The lid of a small peroxide rocket engine brings liquid to a drilled plate below it and hangs the engine from its frame. Heights are from the joint with the chamber, up positive.

- Chamber: flange 104 mm across, eight 5.5 mm holes on a 93 mm circle, bore 76 mm. Outside that bore a metal ring seals against the lid at height 0.
- Plate: 75.6 mm across, top at -2.2. A metal ring 72 mm outside must be squeezed to 1.3 mm on it.
- Frame: four feet, 8 mm thick, undersides at 15, on insulating washers 1 mm thick, starting 15 mm from the axis. They stand a quarter turn apart, each midway between two of the chamber's holes. Each has two 4.5 mm holes, 23 mm out from the axis along its middle line and 7 mm either side of that line.
- Inlet: central elbow with a 12 mm G1/4 stud and a lock nut, which must sit above the feet.
- Liquid at 27 bar; thrust 345 N; the rings need 12 kN.
- Under 15 cm3 of liquid between port and plate, so thrust stops promptly.
- Two a year.

The lid is round, wet with peroxide and next to a hot chamber, so it is turned from 316 and passivated.

Pressure inside the outer ring pushes with pi/4 x 80 squared x 2.74 MPa = 14 kN. With 12 kN for the rings, the eight M5 bolts have 26 kN to hold. They pull 34 kN through a 7 mm flange.

A 75.9 mm pilot, 2 mm deep, centres the lid and stops 0.2 mm above the plate, so the flanges close first. A step in the pilot gives the inner ring its 1.3 mm. Inside it, a shallow space 66 mm across spreads the liquid and holds about 8 cm3. The inner ring's recess is bored 72.4 mm across: at 72 mm, the same as the ring, it would leave no room to enter or to spread when squeezed. The pilot's wall round it is still 1.75 mm thick.

The body is 14 mm thick. The bolts hold it 10.5 mm outside its 72 mm edge: 26 kN x 10.5 mm, spread over 226 mm of girth, is 1210 N mm per mm, or about 150 MPa in the 7 mm flange. In the body the same moment gives 37 MPa, and the pressure on a plate 72 mm across 22 MPa: together about 60 MPa, and about twice that round the port. 316 yields at about 205 MPa, so both hold. The washers under the feet fix its top, and the eight blind M4 threads for the frame still keep over 2 mm of metal above the liquid.

A 22 mm boss lifts the port to 24 mm, 1 mm above the feet, so a spanner can turn the lock nut.

The part in build123d (millimetres):

```python
"""Injector head."""

from collections import namedtuple
from math import cos, radians, sin, tan
from build123d import *

DOWN = (0, 0, -1)
QUARTERS = (0, 90, 180, 270)
Thread = namedtuple("Thread", "d pitch core")
M4 = Thread(4, 0.7, 3.3)
M6 = Thread(6, 1, 5)
G18, G14 = Thread(9.73, 0.907, 8.8), Thread(13.16, 1.337, 11.8)  # ISO 228 ports G1/8 and G1/4
Hole = namedtuple("Hole", "at along d depth thread tapped flat reamed", defaults=(None, 0, False, False))


def tapped(at, along, thread, length, depth=None):
    """A tapped hole, drilled three pitches deeper than its thread."""
    return Hole(at, along, thread.core, depth or round(length + 3 * thread.pitch, 1), thread, length)


def polar(r, angle, z=0):
    return Vector(r * cos(radians(angle)), r * sin(radians(angle)), z)


def point(place, x=0, y=0, z=0):
    return (place * Pos(x, y, z)).position


ENGINE_FLANGE_D = 104
ENGINE_FLANGE_T = 7
ENGINE_BOLT_R = 46.5
ENGINE_BOLTS = [22.5 + 45 * k for k in range(8)]
HEAD_D = 72
HEAD_H = 14
PORT_BOSS_D, PORT_TOP = 22, 24  # lifts the elbow's lock nut above the struts' feet
PILOT_D = 76
PILOT_H = 2
MANIFOLD_D = 66
PLATE_SEAL_D, PILOT_GAP = 72, 0.2  # a C-ring in the head's pilot clamps the injection plate on its ledge; the pilot itself stays clear, so that the flanges close
PLATE_SEAL_ROOM = 0.4  # on the diameter, for the C-ring to enter and to spread when squeezed
PLATE_TOP = -PILOT_H - PILOT_GAP
SEAL_T = 1.3
STRUT_SCREWS = 7
HEAD_SCREW_R = 23
STUD = {G14: 12, G18: 8, M6: 8}  # stud ends of ISO 1179 and ISO 9974, each with its own FKM or metal seal
PORT_TAP = {thread: round(length + 0.5 + 2.5 * thread.pitch) for thread, length in STUD.items()}  # the tap's tip: full thread 0.5 past the stud, and 2.5 pitches of lead


def outline(plane, corners):
    """A face through corners (x, y), or (x, y, radius) where the corner is rounded."""
    with BuildSketch(plane) as sketch:
        with BuildLine():
            Polyline(*[c[:2] for c in corners], close=True)
        make_face()
        for x, y, radius in (c for c in corners if len(c) > 2):
            fillet(sketch.vertices().sort_by_distance((x, y, 0))[0], radius)
    return sketch.sketch


def drill(holes):
    for h in holes:
        r, plane = h.d / 2, Plane(h.at, z_dir=h.along)
        mouth = [(h.thread.d / 2, 0), (h.thread.d / 2, h.tapped), (r, h.tapped)] if h.thread else [(r, 0)]
        section = [(0, 0), *mouth, (r, h.depth), (0, h.depth + (0 if h.flat else r / tan(radians(59))))]
        revolve(outline(Plane(h.at, x_dir=plane.x_dir, z_dir=-plane.y_dir), section), Axis(h.at, h.along), mode=Mode.SUBTRACT)


def pairs(r, apart, angles=QUARTERS, z=0):
    return [point(Rot(0, 0, a), r, y, z) for a in angles for y in (-apart, apart)]


RIM, PORT_FLOOR = ENGINE_FLANGE_D / 2, PORT_TOP - PORT_TAP[G14]
HEAD = ([(PILOT_D / 2 - 0.55, -PILOT_H), (PILOT_D / 2 - 0.05, 0.5 - PILOT_H), (PILOT_D / 2 - 0.05, 0), (RIM, 0), (RIM, ENGINE_FLANGE_T - 1), (RIM - 1, ENGINE_FLANGE_T), (HEAD_D / 2, ENGINE_FLANGE_T, 1), (HEAD_D / 2, HEAD_H - 1), (HEAD_D / 2 - 1, HEAD_H),
         (PORT_BOSS_D / 2, HEAD_H, 1), (PORT_BOSS_D / 2, PORT_TOP - 0.5), (PORT_BOSS_D / 2 - 0.5, PORT_TOP)],
        [((PLATE_SEAL_D + PLATE_SEAL_ROOM) / 2, -PILOT_H), ((PLATE_SEAL_D + PLATE_SEAL_ROOM) / 2, PLATE_TOP + SEAL_T), (MANIFOLD_D / 2, PLATE_TOP + SEAL_T), (MANIFOLD_D / 2, 0), (G14.core / 2, 0), (G14.core / 2, PORT_FLOOR), (G14.d / 2, PORT_FLOOR), (G14.d / 2, PORT_TOP)])
HEAD_HOLES = [*(Hole(polar(ENGINE_BOLT_R, a, ENGINE_FLANGE_T), DOWN, 5.5, ENGINE_FLANGE_T + 1) for a in ENGINE_BOLTS), *(tapped(p, DOWN, M4, 8.5) for p in pairs(HEAD_SCREW_R, STRUT_SCREWS, z=HEAD_H))]
profile = HEAD
holes = HEAD_HOLES

outside, inside = profile
with BuildPart() as piece:
    revolve(outline(Plane.XZ, [*outside, *(inside[::-1] or [(0, outside[-1][1]), (0, outside[0][1])])]), Axis.Z)
    drill(holes)

result = piece.part
```
